On each side of the tether arm, two M6 button-head screws go through an aluminium cheek into the tether's anchor block. I'd like a replaceable facing under those heads, to spread their grip and take the scrapes from deck and rope.

Datum is the upper screw. The lower one is 40 mm forward and 38 mm down. Heads are 10.5 mm across, and the screws can spare up to 5 mm for your part. It must stay inside the cheek's edge, which runs about 16 mm above the upper screw and 15 mm below the lower one. Forward, the cheek narrows to a nose 28 mm high, 91 mm ahead of the datum and centred 21 mm below it. Aft, a pivot flange begins 75 mm behind.

The tether pulls at most 385 N on each side. It's in sea water all its life. 24 a year, the same for port and starboard.

A flat facing with two holes is laser work, and 5052 sheet stands sea water well. I take 3 mm of the 5 mm that the screws can spare, which leaves them a deeper grip. The blank is then tumbled, so that no edge cuts a rope, and hard-anodised.

Strength settles nothing here. Even if this plate alone took the 385 N, each screw would press on 6 × 3 mm with about 11 MPa. The outline is what matters. It follows the cheek's nose about 4 mm inside the edge, so a rope meets two low steps, not an overhang. The corners are rounded to 6 and 8 mm.

It runs from 45 mm behind the upper screw to 87 mm ahead, 132 mm in all, and stays 30 mm clear of the pivot flange. The holes are 6.6 mm, with nearly 6 mm of metal to the nearest edge. Being flat, it turns over to serve the other side.

The part in FreeCAD (millimetres):

```python
"""Tow side plate. x is forward and y is up; the upper screw, the brief's datum, lies at (245, 751)."""

import math
import FreeCAD as App
import Part
from FreeCAD import Vector

CLEAR = {3: 3.4, 4: 4.5, 5: 5.5, 6: 6.6, 8: 9, 10: 11}
SIDE_PLATE_T = 3
TOW_BOLTS = ((245, 751), (285, 713))


def taut_face(rounds):
    """The face that a taut line makes round circles (x, y, radius), given anticlockwise."""
    rounds = [(Vector(x, y, 0), r) for x, y, r in rounds]
    touches = []
    for (a, ra), (b, rb) in zip(rounds, rounds[1:] + rounds[:1]):
        turn = App.Rotation(Vector(0, 0, 1), -math.degrees(math.acos((ra - rb) / (b - a).Length)))
        normal = turn.multVec((b - a).normalize())
        touches.append((a + normal * ra, b + normal * rb))
    edges = []
    for (start, end), (onward, _), (centre, r) in zip(touches, touches[1:] + touches[:1], rounds[1:] + rounds[:1]):
        middle = centre + ((end - centre) + (onward - centre)).normalize() * r
        edges.append(Part.LineSegment(start, end).toShape())
        edges.append(Part.Arc(end, middle, onward).toShape())
    return Part.Face(Part.Wire(edges))


plate = taut_face([(208, 712, 8), (294, 712, 8), (326, 725, 6), (326, 735, 6), (298, 750, 8), (208, 754, 8)])
part = plate.extrude(Vector(0, 0, SIDE_PLATE_T))
for x, y in TOW_BOLTS:
    part = part.cut(Part.makeCylinder(CLEAR[6] / 2, SIDE_PLATE_T + 2, Vector(x, y, -1)))

result = part
Part.show(result)
```
